The shin tube of a leg prosthesis needs bracing to its base plate. You have the plate on the outer side; a second plate on the inner side shares the load.

Datum: the base plate's top, on the tube's axis; y is forward, x outward. The tube's flat side is at x = 19.75 and runs from y = -20 to 20. Two 10 mm cross pins leave it at y = 8, heights 13 and 57 mm; they will be cut to suit your plate and have M6 threads in their ends for clamping. From below, M4 screws come through the base at x = 23.75, y = -50, -29 and -6, and reach 7.5 mm above it. Two 3 mm dowels stand 5 mm proud at the same x, y = -39.5 and 13, and they set the position of the whole shank.

The base ends at x = 30, and a pivot block starts at y = -67. Your share of the proof load is 125 N m, lifting the rear edge. Quantity: two a year.

The load tries to lift the rear, so the foot of the plate should reach well back. Running it to y = -56 puts the rear screw 70 mm from the front edge at y = 20. Sharing 125 N m over three screws by their levers loads the rear one with about 1.1 kN, which an M4 can hold.

From there the outline slopes up to 84 mm beside the tube, high enough to take in both cross pins. The result is a triangle, 8 mm thick, milled from 7075. That thickness leaves 2 mm of metal on each side of the M4 threads and stays inside the base's edge.

Two pockets, 5.5 mm deep, lighten the face toward the tube and leave a 2.5 mm web. They stop short of the pin bores and of the threaded foot. The pin bores are reamed, because the pins carry the shear. Two reamed dowel holes in the foot fix the position; the screws hold the plate down.

CAD program (OpenSCAD, mm):

```openscad
/*
Outer gusset. Its dowels place the whole shank on the base plate; the inner gusset follows the cross pins, called sleeves below.

x = 0 is the middle of the plate's thickness, 23.75 mm outward of the tube's axis; y and z are the brief's.
*/

$fn = 96;
eps = 0.01;

EDGE = 0.5;  // edge break and lead-in
PITCH = 0.7;  // ISO coarse, M4
TUBE_W = 40;
SLEEVE_D = 10;
GUSSET_T = 8;
GUSSET_H = 84;
GUSSET_TOP_Y = -6;
GUSSET_BACK = -56;
GUSSET_HEEL = 10;
GUSSET_R = 3;
GUSSET_POCKET = 5.5;  // in the inner face
GUSSET_POCKET_R = 4.5;
GUSSET_POCKETS = [
    [[-1, 13], [-1, 80], [-47, 13]],
    [[2, 22], [17, 22], [17, 48], [2, 48]]
];
GUSSET_SLEEVE_Y = 8;
GUSSET_SLEEVE_Z = [13, 57];
GUSSET_SCREW_Y = [-50, -29, -6];
TAP_D = 4;
TAP_DEPTH = 9;
DOWEL_D = 3;
DOWEL_L = 10;
GUSSET_DOWEL_Y = [-39.5, 13];

module round_corners(r) {
    offset(r = r) offset(delta = -r) children();
}

// Widens the mouth of a hole that runs up from z = 0.
module lead_in(d) {
    translate([0, 0, -eps])
        cylinder(d1 = d + 2 * (EDGE + eps), d2 = d - 2 * eps, h = EDGE + 2 * eps);
}

// Runs up from z = 0; drill_depth is the full-diameter depth of the drilled hole
// under a blind thread or reamed hole.
module blind_hole(d, depth, core_d, drill_depth) {
    translate([0, 0, -eps]) {
        cylinder(d = d, h = depth + eps);
        cylinder(d = core_d, h = drill_depth + eps);
    }
}

module tapped_hole() {
    blind_hole(TAP_D, TAP_DEPTH, TAP_D - PITCH, TAP_DEPTH + 2 * PITCH);
}

module dowel_hole() {
    depth = DOWEL_L / 2 + 0.5;
    blind_hole(DOWEL_D, depth, DOWEL_D - 0.2, depth + 1);
    lead_in(DOWEL_D);
}

// Through the plate's thickness, with a lead-in at both ends.
module sleeve_hole() {
    cylinder(d = SLEEVE_D, h = GUSSET_T + 2 * eps, center = true);
    for (side = [0, 1])
        mirror([0, 0, side])
            translate([0, 0, -GUSSET_T / 2])
                lead_in(SLEEVE_D);
}

// The corners on the base plate stay sharp.
module gusset_profile() {
    hull() {
        round_corners(GUSSET_R)
            polygon([
                [TUBE_W / 2, 0],
                [TUBE_W / 2, GUSSET_H],
                [GUSSET_TOP_Y, GUSSET_H],
                [GUSSET_BACK, GUSSET_HEEL],
                [GUSSET_BACK, 0]
            ]);
        translate([GUSSET_BACK, 0])
            square([TUBE_W / 2 - GUSSET_BACK, 1]);
    }
}

// The plate with the outline of its two end faces broken.
module gusset_plate() {
    hull() {
        linear_extrude(height = GUSSET_T - 2 * EDGE, center = true)
            gusset_profile();
        linear_extrude(height = GUSSET_T, center = true)
            offset(delta = -EDGE) gusset_profile();
    }
}

module gusset_pocket(corners) {
    translate([0, 0, -GUSSET_T / 2 - eps])
        linear_extrude(height = GUSSET_POCKET + eps)
            round_corners(GUSSET_POCKET_R) polygon(corners);
}

module gusset() {
    difference() {
        rotate([90, 0, 90])
            difference() {
                gusset_plate();
                for (corners = GUSSET_POCKETS)
                    gusset_pocket(corners);
                for (z = GUSSET_SLEEVE_Z)
                    translate([GUSSET_SLEEVE_Y, z, 0]) sleeve_hole();
            }
        for (y = GUSSET_SCREW_Y)
            translate([0, y, 0]) tapped_hole();
    }
}

difference() {
    gusset();
    for (y = GUSSET_DOWEL_Y)
        translate([0, y, 0]) dowel_hole();
}
```
